A light strip shines through a corner of the robot's moulded front shell. Design the cover that fills the opening and spreads the light evenly.

Seen from the front, x runs left from the robot's middle plane, z up from the floor. In front view the opening has these corners (x, z, radius): (76, 163, 2), (150, 159, 150), (190, 164, 40), (204, 176, 6), (204, 192, 1), (184, 183, 50), (145, 179, 150), (88, 181, 8). It widens inward by 1.5 mm all round over 76 mm of depth. The shell is 3 mm thick. Its front lies 245 mm ahead of the middle and turns into the flank with a 75 mm radius about a point at x 133, 170 mm ahead. The flank has 0.6° of draft.

The light strip follows about 10 mm behind the shell's inner face. Hands and cleaning cloths touch the outside. 3,000 a year.

The opening runs round a corner, so the lens has to be a curved solid that continues the shell's surface. Opal polycarbonate scatters the light and stands knocks and cleaning; injection moulding forms the double outline and the curve in one piece.

The body fills the opening with a 0.2 mm gap all round and ends flush with the shell outside. Because the opening widens inward, the lens goes in from behind.

A lip 1.2 mm thick reaches 2.5 mm past the opening behind the wall, all round. It sets the depth, carries the adhesive out of sight and keeps light from leaking out at the edge. Its inner face follows the shell's curve, so the lens is 4.2 mm thick across the whole opening and the brightness stays even round the corner. The distance to the strip stays nearly 9 mm.

At the outer end, on the flank, the opening runs back along the shell's inner face to 170 mm ahead of the middle. A lip that stopped at the same place would have no overlap over about 15 mm of height to carry adhesive or stop light. So the lip runs on 2.5 mm along the flank's inner face, to 167.5 mm ahead.

CAD program (build123d, mm):

```python
"""Left eye lens. Seen from the front, x runs right here, against the brief: the lens is drawn at positive x, then mirrored to negative x. The front faces -y; z = 0 is the floor."""

import functools
import math
from build123d import *

CORNER_X, CORNER_Y = 135, 170
BASE_R = 75
BASE_X, BASE_Y = CORNER_X + BASE_R, CORNER_Y + BASE_R
HEIGHT = 1000
WALL = 3
DRAFT = 0.6
SLOPE = math.tan(math.radians(DRAFT))
SEAM = 1
SHELL_Z0, SHELL_Z1, SHELL_EDGE = 31, 226, 6
EYE = [(76, 163, 2), (150, 159, 150), (190, 164, 40), (204, 176, 6), (204, 192, 1), (184, 183, 50), (145, 179, 150), (88, 181, 8)]  # x, z, corner radius
LENS_LIP, LENS_LIP_T = 2.5, 1.2
CUT = Mode.SUBTRACT


def level(z):
    """Sketch in x and y; extrudes upward."""
    return Plane.XY.offset(z)


def frontal(y):
    """Sketch in x and z; extrudes toward -y."""
    return Plane.XZ.offset(-y)


def lateral(x):
    """Sketch in y and z; extrudes toward +x."""
    return Plane.YZ.offset(x)


def outline(plane, corners):
    """A polygon; a third number rounds that corner."""
    flat = [c[:2] for c in corners]
    area = sum(a[0] * b[1] - b[0] * a[1] for a, b in zip(flat, flat[1:] + flat[:1]))
    with BuildSketch(plane) as sketch:
        Polygon(*(flat if area > 0 else flat[::-1]), align=None)
        for u, v, radius in (c for c in corners if len(c) > 2):
            fillet(sketch.vertices().sort_by_distance((u, v, 0))[0], radius)
    return sketch.sketch


def beside(before, corner, after, distance):
    """The corner of a line that runs that far to the right of before, corner, after, and 1 if it turns left there."""
    a, b = ((Vector(*q[:2]) - Vector(*p[:2])).normalized() for p, q in ((before, corner), (corner, after)))
    way = (a + b) / (1 + a.dot(b))
    return corner[0] + distance * way.Y, corner[1] - distance * way.X, math.copysign(1, a.cross(b).Z)


def grown(corners, distance):
    """An anticlockwise rounded polygon, larger all round."""
    moved = [beside(corners[k - 1], c, corners[(k + 1) % len(corners)], distance) for k, c in enumerate(corners)]
    return [(u, v, c[2] + turn * distance) for (u, v, turn), c in zip(moved, corners)]


def shell_plan(z, inset, open_y):
    """Half of the base's plan, which narrows away from the seam."""
    x, y = BASE_X - inset, BASE_Y - inset
    wide, narrow = x + open_y * SLOPE, x - y * SLOPE
    return outline(level(z), [(wide, open_y), (-wide, open_y), (-narrow, -y, BASE_R - inset), (narrow, -y, BASE_R - inset)])


@functools.cache
def shell_body(inset=0, open_y=-SEAM / 2):
    """Half of the base as a solid. Its bottom is level, so its top has the draft of both."""
    top = lambda y: (y, SHELL_Z1 - inset + 2 * SLOPE * y)
    with BuildPart() as body:
        extrude(shell_plan(SHELL_Z0 + inset, inset, open_y), SHELL_Z1)
        extrude(outline(lateral(0), [top(-2 * BASE_Y), top(BASE_Y), (BASE_Y, HEIGHT), (-2 * BASE_Y, HEIGHT)]), 2 * BASE_X, both=True, mode=CUT)
        rims = [e for e in body.edges() if e.center().Y < open_y - 1 and abs(e.tangent_at(0.5).Z) < 0.5]
        fillet(rims, SHELL_EDGE - inset)
    return body.part


def eye_prism(growth, run_on=0):
    """The light strip's opening, which widens inward. run_on: how far it goes on behind the opening's end."""
    front, back = -BASE_Y - 1, run_on - CORNER_Y
    widening = 1.5 * (back - front) / (-CORNER_Y - front)
    with BuildPart() as prism:
        loft([outline(frontal(front), grown(EYE, growth)), outline(frontal(back), grown(EYE, growth + widening))], ruled=True)
    return prism.part


def make_right_eye_lens():
    with BuildPart() as lip:
        add(eye_prism(LENS_LIP, LENS_LIP))  # overlaps the flank too, behind the opening's outer end
        add(shell_body(WALL, 5), mode=Mode.INTERSECT)
    with BuildPart() as lens:
        add(eye_prism(-0.2))
        add(shell_body(), mode=Mode.INTERSECT)
        add(lip.part)
        add(shell_body(WALL + LENS_LIP_T, 5), mode=CUT)
    return lens.part


right = make_right_eye_lens()
with BuildPart() as lens:
    mirror(right, Plane.YZ)

result = lens.part
```
